- Closes the oil-filled brass bowl of a small compass and hangs it in its gimbal.
- Datum: the bowl's axis and rim. The bowl is 30 mm outside with a 25 mm bore, and is closed for good.
- A floating card inside reaches to 2 mm below the rim.
- Light comes up 8 mm off the axis, to a photoresistor 5 mm across and 7.5 mm long. No other light may enter.
- Gimbal pins: 2 mm, level, 3 mm above the rim, on a line square to the light's offset. Their tips stop 12.5 mm from the axis.
- About 4.5 ml of silicone oil goes in after closing, with a bubble for its expansion up to 60 °C. The bubble must stay out of the light.
- The filling hole takes an M4 × 4 set screw.
- 300 compasses a year.

Black acrylic keeps stray light out, stands silicone oil and glues well. I turn the lid from bar: a disc 30 mm across and 6 mm thick, so the pin line runs through its middle, with a 24.9 mm spigot that centres it in the bowl. The spigot is 1.5 mm deep and stops half a millimetre above the card.

Disc and spigot together are 7.5 mm, the photoresistor's own length, so its 5.1 mm hole goes straight through.

The bubble gets a curved recess in the underside, round the side away from the light. It is 7 mm wide and 4 mm deep and holds about 0.85 ml. That much oil grows by some 0.25 ml over 50 degrees, so there is room. The M4 hole opens into its roof, for filling.

The pivot holes are 2.1 mm across and blind, ending short of the recess, so the oil can't reach them.

The part in OpenSCAD (millimetres):

```openscad
// Capsule lid; its origin is on the bowl's axis, 3 mm above the rim, level with the gimbal pins.

$fn = 96;
eps = 0.01;

CAPSULE_D = 30;
CAPSULE_BORE = 25;
LID_T = 6;
LID_SPIGOT_L = 1.5;
LID_PIN_R = 12.5;
LID_PIN_HOLE = 2.1;
// a recess in the lid keeps the bubble out of the light's way; the oil goes in there
TRAP_R = 6.5;
TRAP_W = 7;
TRAP_DEPTH = 4;
TRAP_START = 70;
FILL_D = 4;
OPTIC_R = 8;
CELL_HOLE = 5.1;

low = -LID_T / 2 - LID_SPIGOT_L;

// Points of an arc, without its last one, so that arcs can be chained.
function arc(r, from, to, at = [0, 0]) =
    let (n = ceil($fn * abs(to - from) / 360))
    [for (i = [0 : n - 1])
        let (a = from + (to - from) * i / n)
        at + r * [cos(a), sin(a)]];

// A blind hole with its drill point, going up from z = 0.
module drilled(d, depth) {
    point = d / 2 / tan(59);
    rotate_extrude()
        polygon([[0, -eps], [d / 2, -eps], [d / 2, depth], [0, depth + point]]);
}

module lid_blank() {
    spigot_r = (CAPSULE_BORE - 0.1) / 2;
    lid_r = CAPSULE_D / 2;
    spigot_chamfer = 0.3;
    lid_chamfer = 1;
    rotate_extrude()
        polygon([
            [0, low],
            [spigot_r - spigot_chamfer, low],
            [spigot_r, low + spigot_chamfer],
            [spigot_r, -LID_T / 2],
            [lid_r, -LID_T / 2],
            [lid_r, LID_T / 2 - lid_chamfer],
            [lid_r - lid_chamfer, LID_T / 2],
            [0, LID_T / 2]
        ]);
}

LID_PIN_DEPTH = CAPSULE_D / 2 - LID_PIN_R + 0.1;

module trap_outline() {
    start = TRAP_START;
    end = 360 - TRAP_START;
    polygon(concat(
        arc(TRAP_R + TRAP_W / 2, start, end),
        arc(TRAP_W / 2, end, end + 180, TRAP_R * [cos(end), sin(end)]),
        arc(TRAP_R - TRAP_W / 2, end, start),
        arc(TRAP_W / 2, start + 180, start + 360, TRAP_R * [cos(start), sin(start)])
    ));
}

module through_hole(d) {
    translate([0, 0, low - 1])
        cylinder(d = d, h = LID_T + LID_SPIGOT_L + 2);
}

difference() {
    lid_blank();
    translate([0, 0, low - eps])
        linear_extrude(TRAP_DEPTH + eps)
            trap_outline();
    translate([OPTIC_R, 0, 0])
        through_hole(CELL_HOLE);
    translate([-TRAP_R, 0, 0])
        through_hole(FILL_D);
    for (side = [-1, 1])
        translate([0, side * CAPSULE_D / 2, 0])
            rotate([side * 90, 0, 0])
                drilled(LID_PIN_HOLE, LID_PIN_DEPTH);
}
```
